- One of four arms that hold an engine on a stand; 16,000 a year.
- Datum: its M14 bolt, which clamps the arm flat against a slotted steel plate. It is tightened to 70 N·m, about 25 kN, through a 28 mm washer. The arm swings about this bolt for setting.
- 106 mm from the datum a steel bush, 20 mm outside, is welded in square to the plate. It stands 30 mm proud of the arm's front and ends 55 mm ahead of the plate. The engine bolt clamps through it.
- Load at the bush: up to 2.8 kN along its axis, either way, and 1.4 kN across.
- Neighbouring arms swing close by, so keep it slim. Oily surroundings.

The bush ends 55 mm ahead of the plate and stands out 30, so the arm is 25 mm deep. I use drawn square tube, 25 × 25 × 4, in S355.

The bolt's 14.5 mm hole fits between the side walls, 17 mm apart. The walls stay whole under the washer, which covers about 18.5 mm of each: 25 kN on 2 × 18.5 × 4 mm is about 170 MPa. The hole leaves 926 mm³ for bending: 2.8 kN × 106 mm gives about 320 MPa if the bush is free to tilt. The sideways load adds to that, while a tight engine bolt keeps the bush square and relieves it. This is the arm's weak section, and it leaves little for overload.

The bush passes right through a 20.5 mm hole and ends flush with the back, so the engine bolt squeezes the bush and not the tube. The arm runs 20 mm past its bolt and 16 past the bush, 142 in all. It is sawn, drilled in a jig, welded and coated.

CAD program (FreeCAD, mm):

```python
"""Arm. Lies on z = 0 and points along +x from its bolt hole."""

import FreeCAD as App
import Part
from FreeCAD import Vector

EDGE = 0.5
ARM = 25
ARM_R = 3
ARM_L = 142
ARM_TAIL = 20
ARM_PITCH = 106
ARM_HOLE = 14.5
ARM_WALL = 4
BUSH_HOLE = 20.5  # the bush runs through the arm, flush with its back, and takes the engine bolt's clamp


def rounded_bar(w, h, r, length):
    bar = Part.makeBox(length, w, h, Vector(0, -w / 2, -h / 2))
    long_edges = [e for e in bar.Edges if abs(e.tangentAt(e.FirstParameter).x) > 0.99]
    return bar.makeFillet(r, long_edges)


def box_section(w, h, wall, r, length):
    section = rounded_bar(w, h, r, length)
    bore = rounded_bar(w - 2 * wall, h - 2 * wall, max(r - wall, EDGE), length)
    return section.cut(bore)


tube = box_section(ARM, ARM, ARM_WALL, ARM_R, ARM_L).translated(Vector(-ARM_TAIL, 0, ARM / 2))

holes = [
    Part.makeCylinder(ARM_HOLE / 2, ARM),
    Part.makeCylinder(BUSH_HOLE / 2, ARM, Vector(ARM_PITCH, 0, 0)),
]

result = tube.cut(holes)
Part.show(result)
```
